An arm joint's wires pass through the middle of its motor, whose hollow shaft turns at 2,000 rpm. Something must shield them, turn with the joint's slow output, and carry the output's angle to a sensor at the back.

Along the axis, from the front face of the output flange's web: the flange has a 16.05 mm socket from z = 2 to 10. The motor shaft's bore is 17.5 mm. A lip seal for a 16 mm shaft, turning with it, sits at z = 12 to 15, and a bush of 16.06 mm bore at 118.5 to 128.5. A magnetic code ring with a 16.05 mm bore sits at z = 130 to 132; its sensor board starts at z = 134.

Three wires of 2.6 mm lie side by side inside and twist by a turn each way. Drag from seal and bush is about 0.05 N m. Yearly: 40.

Seal, bush and code ring all want a plain 16 mm outside, so a length of tube does the job, ground outside to 16 h8 (15.973 to 16.000 mm), sawn to 130 mm, chamfered at its far end and tumbled to take off the burrs. Precision tube as drawn can be about 0.1 mm over size, and then wouldn't enter bores of 16.05 and 16.06 mm. It runs from the bottom of the socket at z = 2 to the code ring's far face at z = 132. That leaves 2 mm to the board.

The far end has to pass the seal on its way in. The slack lip measures about 15.6 mm, so a square 16 mm end could cut or fold it even when tumbled. That end therefore has an outside chamfer 0.5 mm deep and 0.9 mm long, which enters the lip at 15 mm, and a radius of 0.4 mm where it meets the 16 mm. The code ring keeps 1 mm of its seat.

The bore is 12 mm. Three wires side by side take 7.8 mm and keep room to twist, and tumbled ends don't cut them.

I choose stainless 304. It is practically non-magnetic, so it doesn't disturb the code ring. It also stays bright under the seal's lip and the bush, which rub on it at 1.7 m/s.

The 2 mm wall is stiff enough to report the angle: 0.05 N m over 120 mm twists it by about 0.001°.

The part in build123d (millimetres):

```python
"""Large centre tube. Brings the output's angle back to the board, and guards the wires from the rotor shaft. Its far end runs in a bush in that shaft."""

from dataclasses import dataclass
from math import radians, tan
from build123d import *

@dataclass(frozen=True)
class Bearing:
    name: str
    bore: float
    outside: float
    width: float
    split: float  # outside of the inner ring


B6805 = Bearing("6805", 25, 37, 7, 28.8)
REBATE = 0.8
RIM_SLOPE = 9
CAP_RISE = 15
SUNK = 0.3  # a radial screw's head under the band's seat
OUTPUT_T = 7
SHIELD_T = 4
POST_L = 25
REAR_BEARING_TOP = 2
WIRE_WAY = 4.5


@dataclass(frozen=True)
class Port:
    """A mouth that takes a spigot, with a ring of radial screws under a band."""
    name: str
    d: float
    spigot: float
    length: float
    screw: int
    count: int

    @property
    def screws(self):  # on the band's seat, with the mouth at z = 0 looking up
        return [Rot(0, 0, (k + 0.5) * 360 / self.count) * Pos(self.d / 2 - REBATE - SUNK, 0, -self.length / 2 - 0.5) * Rot(0, 90, 0) for k in range(self.count)]


SHOULDER_PORT = Port("Shoulder", 149, 138, 10, 4, 12)


@dataclass(frozen=True)
class Rotor:
    """What goes with a size of rotor shaft: the centre tube in it, and the brake's slipping clutch on its neck."""
    name: str
    bearing: Bearing
    tube_d: float
    tube_bore: float
    seal_d: float
    bush_l: float
    flats: float
    clutch_d: float
    spring_d: float


LARGE_ROTOR = Rotor("Large", B6805, 16, 12, 22, 10, 22, 44, 32)


@dataclass(frozen=True)
class Size:
    """One size of joint."""
    name: str
    port: Port
    wall: float
    reducer_d: float
    reducer_l: float
    case_l: float
    case_pcd: float
    output_d: float
    output_pcd: float
    flex_d: float
    screw: int
    stator_d: float
    stator_l: float
    air_d: float
    magnet_seat: float
    rotor: Rotor
    posts: int
    lead_d: float
    plugs: tuple  # how far from the axis the wires leave them: bus to the centre tube, bus to the port, motor

    bearing = property(lambda s: s.rotor.bearing)
    tube_d = property(lambda s: s.rotor.tube_d)
    r = property(lambda s: s.port.d / 2)
    back = property(lambda s: OUTPUT_T + s.reducer_l)  # the reducer's back face
    seat = property(lambda s: s.back + s.screw + 1)  # where the carrier's flange lies in the housing
    ledge = property(lambda s: s.seat + 2 * s.screw + 2)
    floor = property(lambda s: s.back + 2 + s.bearing.width)
    stator_z = property(lambda s: s.floor + 2)
    end = property(lambda s: s.stator_z + s.stator_l + 3)  # the carrier's rim
    carrier_d = property(lambda s: s.stator_d + 14)
    throat = property(lambda s: s.carrier_d + 4)
    post_r = property(lambda s: s.stator_d / 2 + 3.5)
    board_z = property(lambda s: s.end + SHIELD_T + POST_L)
    board_d = property(lambda s: s.carrier_d + 3)
    wire_r = property(lambda s: s.board_d / 2 + WIRE_WAY)
    rear_z = property(lambda s: s.end + REAR_BEARING_TOP - s.bearing.width)
    rotor_bore = property(lambda s: s.tube_d + 1.5)
    shaft_end = property(lambda s: s.bearing.bore - 1)
    pin_r = property(lambda s: s.post_r - 9)  # the brake pin's distance from the axis
    rim = property(lambda s: s.r + 0.5 - s.r * tan(radians(RIM_SLOPE)))  # the slanted rim's middle, above the port's axis
    code_d = property(lambda s: s.shaft_end + 8)
    top = property(lambda s: s.r + CAP_RISE)


LARGE = Size("Large", SHOULDER_PORT, 6, 142, 44, 24, 132, 112, 100, 82, 5, 94, 40, 56, 44, LARGE_ROTOR, 4, 2.6, (11, 49, 46))


def outline(*corners):
    """A sketch through corners (u, v); a third number chamfers the corner, or rounds it if negative."""
    with BuildSketch(mode=Mode.PRIVATE) as sketch:
        Polygon(*[c[:2] for c in corners], align=None)
        for u, v, size in (c for c in corners if len(c) == 3):
            corner = sketch.vertices().sort_by_distance((u, v, 0))[0]
            chamfer(corner, size) if size > 0 else fillet(corner, -size)
    return sketch.sketch


def spin(*corners, mode=Mode.ADD):
    """Revolves a half section (radius, z) about Z."""
    revolve(Plane.XZ * outline(*corners), Axis.Z, mode=mode)


LEAD_DEPTH, LEAD_L, LEAD_R = 0.5, 0.9, 0.4  # lead-in for the seal's lip, and the radius where it meets the outside

s = LARGE
bore, r, top = s.rotor.tube_bore / 2, s.tube_d / 2, s.board_z - 2

with BuildPart() as part:
    spin((bore, 2), (r, 2), (r, top - LEAD_L, -LEAD_R), (r - LEAD_DEPTH, top), (bore, top))

result = part.part
```
